- The white front half of a humanoid's torso skin, which also holds loudspeaker and microphones.
- Datum: the shoulder axis at the robot's middle; x sideways, y rearward, z up.
- Frame: M3 threads in side faces x = ±137, at y = −48, z = −262 and −118.
- Back cover: meets it at y = 0.
- Frame base: x = ±131, forward to y = −88, underside at z = −305.
- Battery frame: reaches y = −98.3 at z = −147 to −139.
- Shoulder drives: 62 mm across, on the x axis.
- Neck collar: 86 mm across, from z = 41 up. The chin nods 25° above, and the head turns 60° to each side.
- Lifting eyes: x = ±116, y = −23, seated at z = 41; they stay reachable.
- Loudspeaker grille: 49 mm nose, 57 mm flange seated at y = −134, z = −140.
- Microphones: x = ±15 and ±45, z = 6, on a bar seated at y = −106; 2.9 mm tapping screws at x = ±58.
- Indoors; five a year.

Five covers a year, 366 mm wide, can't repay a mould. This one is sintered from PA12, filled and painted white. It is drawn turned by 45°, as it stands on the diagonal of the printer's bed.

The skin is 2.5 mm thick and follows an eight-sided section with soft corners, well clear of the battery's frame. Four bosses of 10 mm reach in to the frame's sides.

A shield raised by 5 mm covers the middle of the chest. There the wall is 7.5 mm thick, which leaves depth for a shallow recess, 112 × 24 mm, round the four 5 mm microphone holes. A teardrop left out of the shield frames the 50 mm port. Posts behind the skin give bar and grille flat seats. The pilot holes for the bar's screws end at y = −113, only 0.5 mm past the screws' tips. The skin's face is at −115 there and slopes, so they leave at least 1.6 mm; holes 1.5 mm deeper would leave as little as 0.1 mm.

The shoulder openings are 68 mm, 3 mm clear of the drives all round. The top has a hollow for the chin and a pocket round each lifting eye, so the sling goes on with the cover in place. The hollow only serves a head that faces ahead: turned more than about 9° and nodded the full 25°, the chin would strike a top at z = 72 beside it, by up to 2.3 mm. The top therefore lies 4 mm lower, at z = 68, which leaves 1.7 mm under the chin at any turn. The back cover's designer is asked to lower its top by the same 4 mm before either is printed. Left at z = 72, it would stand proud at the seam, and the chin, which reaches about 1 mm behind the seam at the full turn and nod, would catch its edge.

CAD program (CadQuery, mm):

```python
"""Chest cover. z = 0 is the floor, 1277 under the shoulder axis; the finished piece is turned by 45° about z."""

import math
import cadquery as cq

WAIST_Z, SHOULDER_Z, NECK_Z = 972, 1277, 1410
WALL = 2.5
SEAM = 0.5
TORSO = dict(rows=[(971, 171, -118, 92), (992, 181, -126, 98), (1060, 183, -136, 102), (1140, 183, -141, 104), (1170, 181, -139, 104), (1204, 166, -134, 102),
                   (1283, 165, -115, 96), (1345, 162, -84, 80)], form=(0.64, 0.52, 0.16), top=(30, 44, 18))  # the top clears the chin at any turn of the head
FAR = 500  # longer than any piece
TAPPING_PILOT = 2.3
BOSS_D, BOSS_FLOOR = 10, 3  # a cover's screw boss, and the floor under its screw's head
SCREW_HOLE, SCREW_HEAD, SCREW_LENGTH = 3.4, 5.5, 8
REDUCER_D = 62
PLATE = 8
ARM_PLATE = 6
SIDE_X, TOP_Z = 131, 1310  # the side plates' inner faces, and the top plate's underside
BASE_Y = (-88, 66)
BASE_EAR = (30, 73)
TORSO_SCREWS = [(y, SHOULDER_Z + v) for y in (-48, 48) for v in (-262, -118)]  # (y, z)
SCREW_SEAT = SIDE_X + ARM_PLATE + BOSS_FLOOR  # where the screws' heads bear
EYE_X, EYE_Y = 116, -23
PORT_Z, PORT_D, TEARDROP_R, TEARDROP_TOP = 1137, 50, 33, 1203
BIB, BIB_RISE, BIB_BLEND, BIB_TOP, THROAT_R = [(0, 1134, 44), (68, 1400)], 5, 4, 1336, 480
MICROPHONES = [(x, 1283) for x in (-45, -15, 15, 45)]
MIC_RECESS_DEPTH = 1.5
MIC_FACE, SPEAKER_FACE = 106, 134  # distances ahead of the middle plane
MIC_SCREWS, MIC_SCREW_SEAT, MIC_SCREW_LENGTH = [(-58, 1283), (58, 1283)], MIC_FACE - 3, 9.5
COLLAR_D = 86
SPEAKER_D = 57


def paired(right):
    """An outline from its right half, listed upward; a circle on the middle line at either end counts once."""
    left = [(-c[0], *c[1:]) for c in right[::-1]]
    return right + left[not left[0][0]:len(left) - (not left[-1][0])]


def section(z, half, front, back, form):
    flat, side, soft = form
    depth, y = (back - front) / 2, (front + back) / 2
    quarter = [(half, side * depth), (flat * half, depth)]
    half_way = quarter + [(-u, v) for u, v in quarter[::-1]]
    corners = [cq.Vector(u, y + v, z) for u, v in half_way + [(-u, -v) for u, v in half_way]]
    reach = soft * (corners[1] - corners[0]).Length

    def toward(a, b):
        return a + (b - a).normalized() * min(reach, 0.45 * (b - a).Length)

    edges = []
    for before, corner, after in zip(corners[-1:] + corners, corners, corners[1:] + corners):
        edges += [cq.Edge.makeBezier([toward(corner, before), corner, toward(corner, after)]),
                  cq.Edge.makeLine(toward(corner, after), toward(after, corner))]
    return cq.Wire.assembleEdges(edges)


def between(rows, z):
    """The row at height z, on curves that pass through the given rows and never overshoot them."""
    rates = [[(v - u) / (b[0] - a[0]) for u, v in zip(a, b)] for a, b in zip(rows, rows[1:])]
    slopes = [rates[0], *([2 * p * q / (p + q) if p * q > 0 else 0 for p, q in zip(a, b)] for a, b in zip(rates, rates[1:])), rates[-1]]
    k = min(max(sum(r[0] <= z for r in rows) - 1, 0), len(rows) - 2)
    h = rows[k + 1][0] - rows[k][0]
    t = (z - rows[k][0]) / h
    return [(1 + 2 * t) * (1 - t) ** 2 * a + t * (1 - t) ** 2 * h * p + t * t * (3 - 2 * t) * b + t * t * (t - 1) * h * q
            for a, b, p, q in zip(rows[k], rows[k + 1], slopes[k], slopes[k + 1])]


def body(rows, form, top, wall=0.0, open_top=False):
    """A smooth solid through the rows; with a wall, the room inside it, which runs out past its open top."""
    low = rows[0][0] + wall
    high = rows[-1][0] - (-1 if open_top else wall)

    def row(z, less_x=0.0, less_y=0.0):
        _, half, front, back = between(rows, z)
        thick = [wall * math.hypot(1, v - u) for u, v in zip(between(rows, z - 0.5), between(rows, z + 0.5))]
        return z, half - thick[1] - less_x, front + thick[2] + less_y, back - thick[3] - less_y

    length, less_x, less_y = (max(v - wall, min(v, 1)) for v in top)
    turns = [math.radians(a) for a in range(82, -1, -2)]
    last = [row(high - length * (1 - math.sin(t) / math.sin(turns[0])), less_x * (1 - math.cos(t)), less_y * (1 - math.cos(t))) for t in turns][::-1]
    fine = [row(low)] + [row(low + (last[0][0] - low) * k / 200) for k in range(1, 200)] + last
    run = [0]
    for a, b in zip(fine, fine[1:]):
        run.append(run[-1] + math.dist(a, b))
    count = min(max(round(run[-1] / 9), 8), 40)
    sections = []
    for along in (run[-1] * k / count for k in range(count + 1)):  # even steps: a loft through uneven ones bulges
        k = min(sum(r <= along for r in run), len(fine) - 1)
        t = (along - run[k - 1]) / (run[k] - run[k - 1])
        sections.append(section(*(a + (b - a) * t for a, b in zip(fine[k - 1], fine[k])), form))
    return cq.Workplane(obj=cq.Solid.makeLoft(sections))


def prism(circles, w0, w1):
    """A prism toward the front. Its outline runs anticlockwise round circles (x, z, r); r is negative in a hollow corner, and left off at a sharp one."""
    circles = [(*c, 0)[:3] for c in circles]
    pairs = list(zip(circles, circles[1:] + circles))
    headings = [math.atan2(b[1] - a[1], b[0] - a[0]) - math.asin(max(-1, min(1, (b[2] - a[2]) / math.dist(a[:2], b[:2])))) for a, b in pairs]

    def spot(c, heading):
        return c[0] + c[2] * math.sin(heading), c[1] - c[2] * math.cos(heading)

    outline = cq.Workplane("XZ", origin=(0, -w0, 0)).moveTo(*spot(circles[0], headings[-1]))
    for (a, b), came, goes in zip(pairs, headings[-1:] + headings, headings):
        sweep = (goes - came) % math.tau if a[2] > 0 else -((came - goes) % math.tau)
        if math.dist(spot(a, came), spot(a, goes)) > 1e-4:
            outline = outline.threePointArc(spot(a, came + sweep / 2), spot(a, goes))
        outline = outline.lineTo(*spot(b, goes))
    return outline.close().extrude(w1 - w0)


def rods(d, plane, w0, w1, points):
    return cq.Workplane(plane).workplane(offset=w0).pushPoints(points).circle(d / 2).extrude(w1 - w0)


def side_rods(d, w0, w1):
    """Rods on the screws' axes at both side plates."""
    return rods(d, "YZ", w0, w1, TORSO_SCREWS).mirror("YZ", union=True)


def eye_slots(r, y0, y1, z0, z1):
    return (cq.Workplane("XY", origin=(0, (y0 + y1) / 2, z0))
            .pushPoints([(-EYE_X, 0), (EYE_X, 0)])
            .slot2D(y1 - y0 + 2 * r, 2 * r, 90)
            .extrude(z1 - z0))


def chest_dents(wall):
    """The pockets of the lifting eyes, and the shallow throat that gives the chin more room when the head faces ahead."""
    tilt = math.radians(95)
    plane = cq.Plane(origin=(0, -20, TORSO["rows"][-1][0]), xDir=(1, 0, 0), normal=(0, -math.sin(tilt), math.cos(tilt)))
    throat = rods(2 * (THROAT_R + wall), plane, -20, 80, [(0, THROAT_R)])
    return throat.union(eye_slots(21 + wall, -FAR, EYE_Y, TOP_Z + PLATE + 0.5 + WALL - wall, 4 * FAR))


def teardrop():
    return paired([(0, PORT_Z, TEARDROP_R), (20, PORT_Z + 46, -10), (3, TEARDROP_TOP - 6, 6)])


def chest_bib():
    """The raised shield on the chest. Its edges are rounded, and so are those of the teardrop round the port."""
    shield = (prism(paired(BIB), 72, FAR)
              .cut(prism(teardrop(), 0, FAR))
              .cut(cq.Workplane("XY", origin=(0, 0, BIB_TOP)).rect(2 * FAR, 2 * FAR).extrude(FAR)))
    return (body(**TORSO, wall=-BIB_RISE, open_top=True)
            .intersect(shield)
            .faces("%BSPLINE").edges()
            .filter(lambda e: e.Center().z < BIB_TOP - 1)
            .fillet(BIB_BLEND))


mic_recess = (cq.Workplane("XZ", origin=(0, -72, 1284))
              .rect(112, 24).extrude(FAR - 72)
              .edges("|Y").fillet(9)
              .cut(body(**TORSO, wall=MIC_RECESS_DEPTH - BIB_RISE, open_top=True)))

# the room inside, less the screw bosses and the mounts of the speaker and the microphones
room = (body(**TORSO, wall=WALL)
        .cut(chest_dents(WALL))
        .cut(side_rods(BOSS_D, SCREW_SEAT - BOSS_FLOOR, SCREW_SEAT + 120))
        .cut(rods(SPEAKER_D + 4, "XZ", SPEAKER_FACE, SPEAKER_FACE + 30, [(0, PORT_Z)]))
        .cut(rods(8, "XZ", MIC_FACE, MIC_FACE + 30, MIC_SCREWS)))

front_half = cq.Workplane("XZ", origin=(0, -SEAM / 2, 0)).rect(2 * FAR, 8 * FAR).extrude(FAR)

shell = (body(**TORSO)
         .union(chest_bib())
         .cut(mic_recess)
         .cut(chest_dents(0))
         .cut(room)
         .intersect(front_half))

# openings for the base, the collar, the shoulders and the side screws
floor = paired([(SIDE_X + 12, BASE_Y[0] - 2), (SIDE_X + 12, BASE_Y[1] + 2), (2 * BASE_EAR[0], BASE_Y[1] + 2), (BASE_EAR[0], BASE_EAR[1] + 2)])
shell = (shell
         .cut(cq.Workplane("XY").polyline(floor).close().extrude(WAIST_Z + 4))
         .cut(rods(COLLAR_D + 2, "XY", TOP_Z, NECK_Z, [(0, 0)]))
         .cut(rods(REDUCER_D + 6, "YZ", -FAR, FAR, [(0, SHOULDER_Z)]))
         .cut(side_rods(SCREW_HOLE, SCREW_SEAT - SCREW_LENGTH - 1, SCREW_SEAT + 0.5))
         .cut(side_rods(SCREW_HEAD + 1, SCREW_SEAT, SCREW_SEAT + 130)))

# lifting eyes, microphones, port and pilots
# the pilots end 0.5 past the screws' tips, for the skin ahead of them is thin
shell = (shell
         .cut(eye_slots(11, EYE_Y, 20, TOP_Z, NECK_Z))
         .cut(rods(5, "XZ", 0, FAR, MICROPHONES))
         .cut(rods(PORT_D, "XZ", 0, FAR, [(0, PORT_Z)]))
         .cut(rods(TAPPING_PILOT, "XZ", MIC_SCREW_SEAT, MIC_SCREW_SEAT + MIC_SCREW_LENGTH + 0.5, MIC_SCREWS)))

# chest and back are wider than the printer's bed, and are drawn as they stand on its diagonal
result = shell.rotate((0, 0, 0), (0, 0, 1), 45)
```
